Three of these arms join the blades of a ceiling fan to its motor housing, which makes 300,000 a year. Measured outward from the fan's axis, each is held by two M5 screws on an 85.5 mm radius, 15° either side of the arm's centre line, on level pads; the housing rises inside 73 mm. The blade lies under the arm, tilted 9° about the centre line with its leading edge up, and takes 6 mm rivets at 128 mm on the centre line and at 178 mm, 35 mm to each side; a rib 27 mm wide and 2.5 mm high stands up from it from 163 mm outward, and the 0.19 kg blade pulls outward with 130 N at the highest possible speed, 429 rpm.

The arm has to turn a level seat into a 9° one and stay stiff, so it is pressed from 3 mm mild steel. The blank is formed first, then trimmed and pierced, so that forming does not shift the holes. Powder coat protects it.

The foot is 60 mm wide and lies flat on both pads. The neck narrows to 38 mm, and the whole twist happens there, between 94 and 110 mm. A bead 2.5 mm high runs along foot and neck and stiffens them; it fades out by 122 mm, before the first rivet, so all three rivets sit on flat metal.

Beyond the neck the arm widens to a fork for the two outer rivets. Its notch is 34 mm wide and starts at 156 mm, which clears the blade's rib on all sides. The 130 N pull puts little over 1 MPa into the neck: 130 / (38 × 3). The blade's weight, about 250 mm further out, bends it by less than 10 MPa.

The model, in FreeCAD:

```python
"""Blade bracket."""

import math
import FreeCAD as App
import Part
from FreeCAD import Vector

M5 = 5
CLEAR = {M5: 5.5}
PITCH = 9  # the leading edge, at -y, is the higher one
RIVETS = [(128, 0), (178, 35), (178, -35)]
RIVET_HOLE = 6.2
BRACKET_T, NECK = 3, 19  # NECK: half the width between motor and blade
TWIST_FROM, TWIST_TO, BEAD_END, BEAD_H, BEAD_TOP, BEAD_ROOT = 94, 110, 122, 2.5, 9, 16  # half widths of the stiffening bead
BRACKET_SIDE = [(74, 30, 6), (87, 30, 7), (93, NECK, 8), (116, NECK, 20), (172, 47, 12), (190, 47, 10), (190, 17, 8), (156, 17, 16)]  # foot and fork
BRACKET_OUTLINE = [(x, -y, r) for x, y, r in BRACKET_SIDE] + BRACKET_SIDE[::-1]
BOLT_R = 85.5
FOOT_ANGLE = 15
ORIGIN, X_AXIS, Z_AXIS = Vector(0, 0, 0), Vector(1, 0, 0), Vector(0, 0, 1)


def polar(radius, angle):
    return (radius * math.cos(math.radians(angle)), radius * math.sin(math.radians(angle)))


def bezier(poles):
    curve = Part.BezierCurve()
    curve.setPoles(poles)
    return curve.toShape()


def bracket_form(lift):
    """All that lies under the bracket's skin, lift above its underside: level foot, twisted neck, pitched fork."""
    top, root = BEAD_TOP + lift / 4, BEAD_ROOT + lift / 4
    stations = [(60, 0, BEAD_H), (TWIST_FROM, 0, BEAD_H), (TWIST_TO, PITCH, BEAD_H), (TWIST_TO + 3, PITCH, BEAD_H), (BEAD_END, PITCH, 0)]
    sections = []
    for x, twist, bead in stations:
        turn = App.Rotation(X_AXIS, -twist)
        right = [(top, lift + bead), (top + 3, lift + bead), (root - 3, lift), (root, lift)]
        left = [(-y, z) for y, z in reversed(right)]
        right = [turn.multVec(Vector(x, y, z)) for y, z in right]
        left = [turn.multVec(Vector(x, y, z)) for y, z in left]
        corners = [turn.multVec(Vector(x, y, z)) for y, z in [(65, lift), (65, -30), (-65, -30), (-65, lift)]]
        below = [right[-1]] + corners + [left[0]]
        edges = [Part.makeLine(left[-1], right[0]), bezier(right)]
        edges += [Part.makeLine(a, b) for a, b in zip(below, below[1:])]
        edges.append(bezier(left))
        sections.append(Part.Wire(edges))
    beaded = Part.makeLoft(sections, True, True)
    # beyond the bead the fork is flat
    fork = Part.makeBox(205 - BEAD_END, 130, lift + 30, Vector(BEAD_END, -65, -30))
    fork.rotate(ORIGIN, X_AXIS, -PITCH)
    return beaded.fuse(fork)


corners = [Vector(x, y, -15) for x, y, r in BRACKET_OUTLINE]
bracket = Part.Face(Part.makePolygon(corners + corners[:1])).extrude(Vector(0, 0, 30))
for x, y, r in BRACKET_OUTLINE:
    corner = Vector(x, y, 0)
    edge = min(bracket.Edges, key=lambda e: (e.CenterOfMass - corner).Length)
    bracket = bracket.makeFillet(r, [edge])

bracket = bracket.common(bracket_form(BRACKET_T)).cut(bracket_form(0))

bolt_holes = [
    Part.makeCylinder(CLEAR[M5] / 2, 40, Vector(x, y, -20), Z_AXIS)
    for x, y in [polar(BOLT_R, FOOT_ANGLE), polar(BOLT_R, -FOOT_ANGLE)]
]
rivet_holes = [Part.makeCylinder(RIVET_HOLE / 2, 40, Vector(x, y, -20), Z_AXIS) for x, y in RIVETS]
for hole in rivet_holes:
    hole.rotate(ORIGIN, X_AXIS, -PITCH)

result = bracket.cut(bolt_holes + rivet_holes).removeSplitter()
Part.show(result)
```
